- Front strap of an exoskeleton's thigh cuff; two close each cuff over the thigh.
- Datum: the middle of the limb; y forward, heights from the strap's middle.
- Lies on a cuff shell whose plan is a rounded rectangle, 120 wide and 124 deep, with 40 mm corners.
- Device side: one 6 mm rivet through the shell at y −10.
- Front: carries a foam pad, 50 mm high.
- Body side: a ratchet buckle's base, 38 mm high, from y 2 to 24, is sewn to the free end. A ladder strap from the shell pulls on it. The ladder's riveted end, a round boss of 21 mm, sits on the shell at y −10 and so reaches y 0.5; the strap must end short of it.
- Load: 115 N·m of hip torque at 246 mm gives 467 N on the cuff; four strap runs share it, 117 N each.
- Sweat, washing. 400 a year.

The buckle decides the width: its 38 mm base needs a sewn edge all round, so I take 40 mm webbing, 2 mm thick. That is also wide enough to steady the pad.

From the rivet the strap goes round the front and ends at y 1 on the body side, just past the buckle's base. On the other side it runs 12 mm beyond the rivet, so that the rivet doesn't tear out at the end. The whole strip is about 234 mm long.

Strength is ample. Beside the 6.2 mm rivet hole (40 − 6.2) × 2 = 68 mm² carries 117 N, or 1.7 MPa. One rivet is enough, and it lets the strap swing a little to follow the thigh's taper.

It needs no length adjustment of its own, as the ladder does that. So it is a plain strip with one hole, cut flat from webbing.

Cut cold, it would fray in the wash, at the rivet and at the buckle's end, where only 1 mm stands past the base. I therefore take polyester webbing, which melts: both ends are cut hot and the 6.2 mm hole is made with a hot punch, so that their edges are melted shut.

The part in FreeCAD (millimetres):

```python
"""Thigh cuff band."""

import math

import FreeCAD as App
import Part
from FreeCAD import Vector

THIGH_CUFF = (60, 62, 40, 56, 62)
CUFF_RIVET_Y = -10
CUFF_RIVET_D = 6
BAND_T = 2
BAND_HALF = 20


def bend(half_x, half_y, r, inner_y, outer_y):
    """One face line of the band, from its inner end at -x across the front to its outer end at +x."""
    z = -BAND_HALF
    x, y = half_x - r, half_y - r
    d = r * math.sqrt(0.5)
    return [
        Part.LineSegment(Vector(-half_x, inner_y, z), Vector(-half_x, y, z)).toShape(),
        Part.Arc(Vector(-half_x, y, z), Vector(-x - d, y + d, z), Vector(-x, half_y, z)).toShape(),
        Part.LineSegment(Vector(-x, half_y, z), Vector(x, half_y, z)).toShape(),
        Part.Arc(Vector(x, half_y, z), Vector(x + d, y + d, z), Vector(half_x, y, z)).toShape(),
        Part.LineSegment(Vector(half_x, y, z), Vector(half_x, outer_y, z)).toShape(),
    ]


def band(half_x, half_y, r, thick, inner_y, outer_y):
    """The plan of a sheet that is bent round a limb, from its outer sizes."""
    z = -BAND_HALF
    outside = bend(half_x, half_y, r, inner_y, outer_y)
    inside = bend(half_x - thick, half_y - thick, r - thick, inner_y, outer_y)
    outer_end = Part.LineSegment(Vector(half_x, outer_y, z), Vector(half_x - thick, outer_y, z)).toShape()
    inner_end = Part.LineSegment(Vector(-half_x + thick, inner_y, z), Vector(-half_x, inner_y, z)).toShape()
    return Part.Face(Part.Wire(outside + [outer_end] + inside[::-1] + [inner_end]))


def cuff_band(half_x, half_y, r, *_):
    """Polyester webbing from the outer rivet across the front; it carries the pad, and the buckle on its free end. Ends and hole are cut hot, against fraying."""
    plan = band(half_x + BAND_T, half_y + BAND_T, r + BAND_T, BAND_T, CUFF_RIVET_Y + 11, CUFF_RIVET_Y - 12)
    p = plan.extrude(Vector(0, 0, 2 * BAND_HALF))
    hole = Part.makeCylinder((CUFF_RIVET_D + 0.2) / 2, 90, Vector(0, CUFF_RIVET_Y, 0), Vector(1, 0, 0))
    return p.cut(hole)


result = cuff_band(*THIGH_CUFF)
Part.show(result)
```
